Three of these stand in a row under the lid of a cargo drone and hold it down; with 100 aircraft a year that makes 300. Taking the top of the frame's plate as zero, the lid's inner face lies 40.5 mm above it. An M4 screw comes up through the plate and reaches 6.8 mm in, and an M4 thumb screw comes down through the lid and reaches 7.6 mm in. The lid's edge presses a foam gasket that must not be squeezed further than this height allows, air in flight lifts the lid with up to 35 N at each post, and the thumb screws are undone at every battery change, in salt air.

The length is the size that matters: the post is also the stop that limits the gasket's squeeze. I make it 40.4 mm, 0.1 mm under the lid, so the thumb screw comes up hard before the foam is crushed.

It is 9.525 mm bright bar in 6061-T6, used at its bought diameter, so only the ends are machined. An M4 thread leaves 2.8 mm of wall all round, far more than 35 N asks for.

A tapping drill runs right through, and each end is tapped 12 mm deep. That is longer than either screw reaches, so neither can bottom before it clamps. Both ends are alike, so the post cannot be fitted upside down. The 0.5 mm chamfers keep the rims from marking the lid. It stays bare, as 6061 stands salt air fairly well, but its threads need a look now and then because the screws are stainless.

CAD program (FreeCAD, mm):

```python
"""Canopy post."""

import FreeCAD as App
import Part
from FreeCAD import Vector

COARSE = {3: 0.5, 4: 0.7, 5: 0.8, 8: 1.25}
SHELL = 1.5
CROWN = 268
SPLIT_Z = 226
POST_D = 9.525
POST_TAP = 12
POST_L = CROWN - SHELL - 0.1 - SPLIT_Z

post = Part.makeCylinder(POST_D / 2, POST_L)
post = post.makeChamfer(0.5, [e for e in post.Edges if isinstance(e.Curve, Part.Circle)])
post = post.cut(Part.makeCylinder((4 - COARSE[4]) / 2, POST_L + 2, Vector(0, 0, -1)))
for z in (0, POST_L - POST_TAP):
    post = post.cut(Part.makeCylinder(2, POST_TAP, Vector(0, 0, z)))

result = post
Part.show(result)
```
